On the little finger of a powered glove, a small metal bracket holds the ends of two air bellows, and this foot fixes the bracket to the cloth. The cloth is soft and round, 11 mm in radius. The bracket's base lies on it: 11 mm wide, 1.5 mm thick and flat for 8.5 mm, with a 2.5 mm hole in the middle. At each end it bends up, with a 1.5 mm inside radius, into an ear 1.5 mm thick; the ears' middles are 13 mm apart, and their 16 mm eyes are centred 11 mm over the cloth. The foot has to come in from above, between the ears. The bellows push from both sides with up to 27 N each, slanting 30 degrees outward, so together they lift the bracket with up to 27 N. Two go in each glove, 40,000 a year.

Lift is the main load, so the foot is a bridge over the bracket's base with a wing on each side, stitched to the cloth. Only 11.5 mm is free between the ears; the foot is 11.2 mm long and passes.

The channel is 11.4 mm wide, 0.2 mm clear of the base on each side. Over it the roof is cut back to 8.1 mm, because the bracket is flat for only 8.5 mm before its bends rise. One 2.2 mm peg drops into the hole and locates the base for gluing.

The wings curve at 12 mm radius, out to 19 mm overall. That is 1 mm flatter than the cloth, and the stitches draw the cloth up over the gap of 0.8 mm at most. Each wing has three 1.2 mm needle holes at 4 mm pitch, so each of the six takes about 4.5 N. ABS moulds well at an even 1.1 mm wall and takes glue. The stitches pull 7.9 mm from the middle, and the stiff base bears on the roof at its edges, 5.5 mm from the middle. With 13.5 N a side on that 2.4 mm lever, the roof sees 32 N mm on 1.6 mm³, about 20 MPa; ABS yields at about 40.

The part in CadQuery (millimetres):

```python
"""Short foot. The origin lies midway between the centres of the ears' eyes, 11 mm over the cloth; x runs from ear to ear, and z up."""

import cadquery as cq

FINGER_R = 12  # of the wings' underside; the little finger's cloth has 11
STRIP, STRIP_BEND_R = 1.5, 1.5  # aluminium
EAR_PITCH = 19
EAR_RISE = 11
SHORT_PITCH = 13
SHORT_FOOT = 11.2
YOKE_WIDTH, YOKE_CORNER_R = 11, 1
PEG_D = 2.2
PEG_PITCH = 7
FOOT_LENGTH = 14
FOOT_WIDTH = 19
FOOT_WALL = 1.1
FOOT_PLAY = 0.2
STITCH_HOLE = 1.2
STITCH_PITCH = 4
STITCH_ROW = 7.9
PEGS = {EAR_PITCH: [(-PEG_PITCH / 2, 0), (PEG_PITCH / 2, 0)], SHORT_PITCH: [(0, 0)]}
YOKE_FLAT = {pitch: (pitch - STRIP) / 2 - STRIP_BEND_R for pitch in PEGS}  # half the flat between the bends
radius = FINGER_R
pitch = SHORT_PITCH
length = SHORT_FOOT
corner = YOKE_CORNER_R

channel = YOKE_WIDTH / 2 + FOOT_PLAY

wings = (
    cq.Workplane("YZ")
    .moveTo(0, -EAR_RISE - radius)
    .circle(radius + FOOT_WALL)
    .extrude(FOOT_LENGTH, both=True)
)
bridge = (
    cq.Workplane("YZ")
    .moveTo(0, STRIP + FOOT_WALL - EAR_RISE - 10 / 2)
    .rect(2 * (channel + FOOT_WALL), 10)
    .extrude(FOOT_LENGTH, both=True)
    .edges("|X")
    .fillet(FOOT_WALL)
)
strip_channel = (
    cq.Workplane("YZ")
    .moveTo(0, STRIP - EAR_RISE - 10 / 2)
    .rect(2 * channel, 10)
    .extrude(FOOT_LENGTH, both=True)
)
finger = (
    cq.Workplane("YZ")
    .moveTo(0, -EAR_RISE - radius)
    .circle(radius)
    .extrude(FOOT_LENGTH, both=True)
)

outline = (
    cq.Workplane("XY")
    .rect(length, FOOT_WIDTH)
    .extrude(-2 * EAR_RISE)
    .edges("|Z")
    .fillet(corner)
    .faces(">Z")
    .workplane(origin=(0, 0, 0))
    .rarray(STITCH_PITCH, 2 * STITCH_ROW, 3, 2)
    .hole(STITCH_HOLE)
    .rarray(2 * (YOKE_FLAT[pitch] - FOOT_PLAY) + FOOT_LENGTH, 1, 2, 1)
    .rect(FOOT_LENGTH, 2 * channel)
    .cutThruAll()
)

pegs = (
    cq.Workplane("XY", origin=(0, 0, STRIP - EAR_RISE))
    .pushPoints(PEGS[pitch])
    .circle(PEG_D / 2)
    .extrude(-STRIP)
)

result = wings.union(bridge).cut(strip_channel).cut(finger).intersect(outline).union(pegs)
```
